Keep dust and splashes out of a robot joint's electronics. The joint's housing is a round barrel, 77 mm across with a 4 mm wall, and its open end is cut off at a slant of 22°. A printed nylon lid with a matching rim closes it.

Three screws pull the lid down onto pillars inside, not onto the rim. When it is down, 2 mm stay open between the two rims, measured square to them, give or take the unevenness of a printed part and a painted casting. Your piece fills that gap.

The screws are small, so it must yield easily. The lid comes off for service, a few times in the arm's life. We need 150 a year.

The gap has a fixed height and uneven faces, so the seal must be soft and thicker than the gap. Closed-cell foam, 3 mm thick, is squeezed by a third to 2 mm. That takes up the unevenness and asks little of the screws.

A round barrel cut at 22° has an oval rim. The gasket follows it: 77 mm across and 77 / cos 22° = 83 mm long outside, 69 by 74.4 mm inside. It covers the housing's whole 4 mm wall, without reaching into the room for the electronics.

It stays flat, because the rim lies in one plane. It has no holes either, since the screws stand further in.

A laser cuts it from sheet. At 150 a year that saves a cutting die.

CAD program (CadQuery, mm):

```python
"""Small gasket."""

from math import cos, radians
import cadquery as cq

RIM_SLANT = 22  # the lids sit on a slanted rim
GASKET = 3

r = 38.5
wall = 4

seal = (
    cq.Workplane("XY")
    .ellipse(r / cos(radians(RIM_SLANT)), r)
    .ellipse((r - wall) / cos(radians(RIM_SLANT)), r - wall)
    .extrude(GASKET)
)

result = seal
```
